- Job: carries a servo motor on its machine and holds the front bearing and shaft seal.
- Datum: mounting face and shaft axis; "back" is into the motor.
- Machine: flange 130 square, pilot 110 h7 x 5, four 9 mm holes on a 145 circle.
- Housing: joint face 14 back, bore 123, 8 deep; M5 threads at (58.5, 35.5) and each quarter turn.
- Ball bearing 52 x 15, its front 6.5 back; it must be held both ways.
- Lip seal 40 x 7, its rear 3.5 back.
- Winding ends reach to 20 back, between radii 39 and 56; a 73 mm rotor disc begins 28 back.
- Loads: 1,190 N radial at the bearing, 90 N forward, 30 N m torque.
- Coolant spray, IP65. Yearly need 10,000.

The flange is a solid 14 mm, a section in which pressure die casting tends to leave pores. So the shield is gravity die cast in A356, with the hub cast solid under a riser. That riser cannot feed the flange, because the 4.5 mm web between them freezes first. The die must also have risers on the flange's four corners, cut off before the faces are turned. Pilot, spigot, bearing seat and seal seat are then turned from both sides.

Inside the flange a 4.5 mm web carries the bearing boss, braced by eight ribs that end 14 mm back, 6 mm short of the windings. The boss ends 26.5 mm back, 1.5 mm before the rotor disc. The bearing rests forward on a shoulder with a 36 mm throat. A groove of 55 mm diameter behind it takes a circlip for the other direction.

The spigot is 122.96 mm, 0.04 mm loose in the housing, with a groove for an O-ring of 1.5 mm cord. Counterbores 5.2 mm deep sink the 5 mm heads of the M5 screws below the mounting face.

The model, in CadQuery:

```python
"""Front shield."""

from math import cos, radians, sin, tan
import cadquery as cq

STOCK = 1
DRAFT = 1
CORE_DRAFT = 2
CAST_R, ROOT_R = 1.2, 2  # blends of the castings
LEAD_IN = 0.5
NOSE_R = 0.4  # root of turned shoulders
SPIGOT_PLAY = 0.04
CLEARANCE = {3: 3.4, 4: 4.5, 5: 5.5}
GLAND_W = 2
GLAND_DEPTH = 1.15
GLAND_AT = 1.6
FLANGE, FLANGE_T, FLANGE_R = 130, 14, 9
PILOT_D, PILOT_H = 110, 5
MOUNT_PCD, MOUNT_D = 145, 9
RECESS_D, RECESS_Z = 99, -2
HUB_D, HUB_Z = 68, 4
FACE_RIB_W, FACE_RIB_Z = 4.5, 2
WEB_T, RIB_W = 4.5, 3.6
SPIGOT_L, SPIGOT_WALL = 6.5, 4
SEAL_D = 40
SEAL_Z = -3.5
THROAT_D = 36
FRONT_BEARING, FRONT_BEARING_Z = (25, 33.6, 52, 15), -6.5  # 6205: bore, inner ring, outside, width
FRONT_BOSS_Z, BOSS_WALL = -26.5, 4.2
BORE_CLIP_D = 55
BORE_CLIP_W = 2.15
TIE_AT = (58.5, 35.5)
TIE_BORE = 10
TIE_SINK = 5.2
FRONT_REGISTER = 123
FRONT_BEARING_END_Z = FRONT_BEARING_Z - FRONT_BEARING[3]


def turned(point, angle):
    """The point turned about the origin."""
    c, s = cos(radians(angle)), sin(radians(angle))
    return point[0] * c - point[1] * s, point[0] * s + point[1] * c


def quarters(point):
    return [turned(point, 90 * k) for k in range(4)]


def lean(length, angle):
    return length * tan(radians(angle))


def outline(points):
    """A sketch through the points; a third number rounds that corner."""
    corners = [p[:2] for p in points]
    sketch = cq.Sketch().polygon([*corners, corners[0]])
    for x, y, radius in (p for p in points if len(p) == 3):
        sketch = sketch.vertices(cq.selectors.NearestToPointSelector((x, y, 0))).fillet(radius).reset()
    return sketch


def revolved(points):
    """A solid of revolution about Z, from points (radius, z)."""
    return cq.Workplane("XZ").placeSketch(outline(points)).revolve(360, (0, 0, 0), (0, 1, 0))


def rounded_square(long, wide, radius):
    return cq.Sketch().rect(long, wide).vertices().fillet(radius).reset()


def spigot(register, shoulder, length, way):
    """Radius and z along a spigot with its O-ring groove, from the shoulder to the tip."""
    r, root = (register - SPIGOT_PLAY) / 2, register / 2 - GLAND_DEPTH
    steps = [(r, GLAND_AT), (root, GLAND_AT), (root, GLAND_AT + GLAND_W), (r, GLAND_AT + GLAND_W), (r, length - LEAD_IN), (r - LEAD_IN, length)]
    return [(r, shoulder, NOSE_R), *((radius, shoulder + way * z) for radius, z in steps)]


TIE_POINTS = quarters(TIE_AT)
MOUNT_POINTS = quarters(turned((MOUNT_PCD / 2, 0), 45))
FRONT_BORE = [(SEAL_D / 2 + LEAD_IN, HUB_Z), (SEAL_D / 2, HUB_Z - LEAD_IN), (SEAL_D / 2, SEAL_Z, NOSE_R), (THROAT_D / 2, SEAL_Z),
              (THROAT_D / 2, FRONT_BEARING_Z), (FRONT_BEARING[2] / 2, FRONT_BEARING_Z, NOSE_R), (FRONT_BEARING[2] / 2, FRONT_BEARING_END_Z),
              (BORE_CLIP_D / 2, FRONT_BEARING_END_Z), (BORE_CLIP_D / 2, FRONT_BEARING_END_Z - BORE_CLIP_W),
              (FRONT_BEARING[2] / 2, FRONT_BEARING_END_Z - BORE_CLIP_W), (FRONT_BEARING[2] / 2, FRONT_BOSS_Z + LEAD_IN),
              (FRONT_BEARING[2] / 2 + LEAD_IN, FRONT_BOSS_Z)]


def front_casting():
    back, tip, web = -FLANGE_T - STOCK, -FLANGE_T - SPIGOT_L, RECESS_Z - WEB_T
    pilot, rim, seat = PILOT_D / 2 + STOCK + 0.2, FRONT_REGISTER / 2 + STOCK + 0.2, FRONT_BEARING[2] / 2
    inside, boss, boss_l = FRONT_REGISTER / 2 - SPIGOT_WALL, seat + BOSS_WALL, web - FRONT_BOSS_Z
    flange = (
        cq.Workplane("XY", origin=(0, 0, back))
        .placeSketch(rounded_square(FLANGE, FLANGE, FLANGE_R))
        .extrude(FLANGE_T + 2 * STOCK, taper=DRAFT)
        .faces(">Z").workplane()
        .hole(2 * (inside + 1))
    )
    # hub, recess, pilot, spigot and bearing boss; the hub is cast solid under its riser
    body = revolved([
        (0, HUB_Z), (HUB_D / 2, HUB_Z, CAST_R), (HUB_D / 2 + 1, RECESS_Z, ROOT_R), (RECESS_D / 2 - 0.5, RECESS_Z, ROOT_R),
        (RECESS_D / 2, PILOT_H, LEAD_IN), (pilot - 0.2, PILOT_H), (pilot, STOCK), (rim, STOCK), (rim, back), (rim - 0.2, tip), (inside, tip, LEAD_IN),
        (inside - lean(web - tip, CORE_DRAFT), web, ROOT_R), (boss + lean(boss_l, CORE_DRAFT), web, ROOT_R), (boss, FRONT_BOSS_Z, LEAD_IN),
        (seat - STOCK, FRONT_BOSS_Z), (seat - STOCK - lean(boss_l, CORE_DRAFT), FRONT_BEARING_Z - STOCK, ROOT_R), (0, FRONT_BEARING_Z - STOCK)])
    # four ribs in the recess, on the diagonals
    face_rib = (
        cq.Workplane("XY", origin=(0, 0, RECESS_Z))
        .placeSketch(rounded_square((RECESS_D - HUB_D) / 2 + 6, FACE_RIB_W + 1, 1.6))
        .extrude(FACE_RIB_Z - RECESS_Z, taper=7)
        .faces(">Z").edges().fillet(0.8)
        .val()
    )
    face_ribs = cq.Workplane("XY").polarArray((HUB_D + RECESS_D) / 4, 45, 360, 4).eachpoint(lambda loc: face_rib.moved(loc))
    # eight ribs from the bearing boss to the rim
    rib = (
        cq.Workplane("XY", origin=(0, 0, web))
        .placeSketch(rounded_square(inside - boss + 4, RIB_W, 0.8))
        .extrude(-FLANGE_T - web, taper=CORE_DRAFT)
        .val()
    )
    ribs = cq.Workplane("XY").polarArray((boss + inside) / 2, 0, 360, 8).eachpoint(lambda loc: rib.moved(loc))
    return flange.union(body).union(face_ribs).union(ribs)


tip = -FLANGE_T - SPIGOT_L
shield = (
    front_casting()
    .cut(revolved([(FLANGE, 0), (PILOT_D / 2, 0, NOSE_R), (PILOT_D / 2, PILOT_H - LEAD_IN), (PILOT_D / 2 - LEAD_IN, PILOT_H), (FLANGE, PILOT_H)]))
    .cut(revolved([(FLANGE, -FLANGE_T), *spigot(FRONT_REGISTER, -FLANGE_T, SPIGOT_L, -1), (FLANGE, tip)]))
    .cut(revolved([(0, HUB_Z), *FRONT_BORE, (0, FRONT_BOSS_Z)]))
    .copyWorkplane(cq.Workplane("XY"))
    .pushPoints(MOUNT_POINTS)
    .cskHole(MOUNT_D, MOUNT_D + 2 * LEAD_IN, 90)
    .pushPoints(TIE_POINTS)
    .cboreHole(CLEARANCE[5], TIE_BORE, TIE_SINK)
)

result = shield
```
